A clear-sided bench cabinet has a square frame held together by moulded corners. This bar runs front to back along each upper side edge, between two corners. Sizes count from its two outer faces.

- Corner faces are square to the bar and 292 mm apart. The corners are 35 mm square with a 15 mm outer edge radius, and the bar should run flush.
- Each corner sends in a cross of ribs, 12 mm long and about 1.5 thick, centred 19 mm from both faces, its arms reaching from 1.6 to 26.4 mm.
- A 3.5 mm tapping screw enters each end about 15 mm deep, at 29.5 mm from both faces.
- The side panel and the roof lie with their mid-planes 21.5 mm from the faces. Each edge enters 6.8 mm with its seal, whose ribs measure 5.6 mm over and need 0.3 mm squeeze a side.
- Lifting load: 64 N at mid-length.
- 4,000 a year.

Two long grooves, a screw seat and a rounded edge all run the full length, so one extrusion in 6063-T6 gives them with only a saw cut at each end. The section is 35 x 35 mm with a 15 mm edge radius and 1.5 mm walls.

Both grooves are 5 mm wide, which squeezes the 5.6 mm seal by 0.3 mm a side, and 7 mm deep, which clears the 6.8 mm edge. The hollow runs from 1.5 to 26.5 mm, so the cross of ribs fits closely.

The screw needs metal where the grooves leave a free inner corner. A solid block there holds a 2.8 mm port, opened by a slit into the main hollow so that the die has one core, not a second thin one.

Strength isn't critical: 64 N at mid-span bends a plain box of this size to about 2 MPa. The bar is anodised.

The model, in build123d:

```python
"""Top rail."""

from math import radians, tan
from build123d import *

DEPTH = 362
FRAME = 35
EDGE_R = 15
SPAN = DEPTH - 2 * FRAME
WALL = 1.5
GROOVE_W = 5
GROOVE_DEEP = 7
SIDE_GROOVE = 21.5
PORT_AT = 29.5
PILOT = 2.8
SUNK = 8.4
CELL = FRAME - GROOVE_DEEP - WALL


def rect(x0, y0, x1, y1, mode=Mode.ADD):
    with Locations(((x0 + x1) / 2, (y0 + y1) / 2)):
        Rectangle(abs(x1 - x0), abs(y1 - y0), mode=mode)


def turned(*points):
    """A solid of revolution about z from (radius, z) points."""
    with BuildPart() as part:
        with BuildSketch(Plane.XZ):
            Polygon(*points, align=None)
        revolve(axis=Axis.Z)
    return part.part


def bore(at, along, d, depth, point=True):
    tip = depth + point * d / 2 / tan(radians(59))
    add(turned((0, 0), (d / 2, 0), (d / 2, depth), (0, tip)).moved(Plane(at, z_dir=along).location), mode=Mode.SUBTRACT)


def countersink(at, along):
    add(turned((0, 0), (SUNK / 2, 0), (0, SUNK / 2)).moved(Plane(at, z_dir=along).location), mode=Mode.SUBTRACT)


def nosed(x0, y0, x1, y1, r, nose_x):
    """A rectangle with one corner of its lower edge rounded."""
    with BuildSketch() as sketch:
        rect(x0, y0, x1, y1)
        fillet(sketch.vertices().sort_by_distance((nose_x, y0, 0))[0], r)
    return sketch.sketch


def groove_x(y):
    return FRAME - GROOVE_DEEP, y - GROOVE_W / 2, FRAME, y + GROOVE_W / 2


def groove_y(x):
    return x - GROOVE_W / 2, FRAME - GROOVE_DEEP, x + GROOVE_W / 2, FRAME


def hollow_section(outside, inside, grooves):
    with BuildSketch() as void:
        add(inside)
        for x0, y0, x1, y1 in grooves:
            rect(x0 - WALL, y0 - WALL, x1 + WALL, y1 + WALL, Mode.SUBTRACT)
    with BuildSketch() as section:
        add(outside)
        add(void.sketch, mode=Mode.SUBTRACT)
        for groove in grooves:
            rect(*groove, Mode.SUBTRACT)
    return section.sketch


def side_section():
    """Rounded edge, two panel grooves and a screw port in the inner corner."""
    with BuildSketch() as section:
        add(hollow_section(nosed(0, 0, FRAME, FRAME, EDGE_R, 0), nosed(WALL, WALL, FRAME - WALL, FRAME - WALL, EDGE_R - WALL, 0),
                           [groove_x(SIDE_GROOVE), groove_y(SIDE_GROOVE)]))
        rect(CELL - 1, CELL - 1, FRAME, FRAME)
        with Locations(Location((PORT_AT, PORT_AT), 225)):
            Circle(PILOT / 2, mode=Mode.SUBTRACT)
            rect(0, -0.8, 8, 0.8, Mode.SUBTRACT)
    return section.sketch


section = side_section()
length = SPAN
holes = ()
lean = 0

with BuildPart() as part:
    extrude(section, length / 2 + 1, dir=(0, 0, 1), both=True)
    for s in (-1, 1):
        split(bisect_by=Plane((0, 0, s * length / 2), z_dir=(tan(radians(lean)), 0, -s)))
    for hole in holes:
        bore(hole["at"], hole["along"], hole.get("tap", hole["d"]), hole["depth"])
        if "countersink" in hole:
            countersink(hole["at"], hole["along"])

result = part.part
```
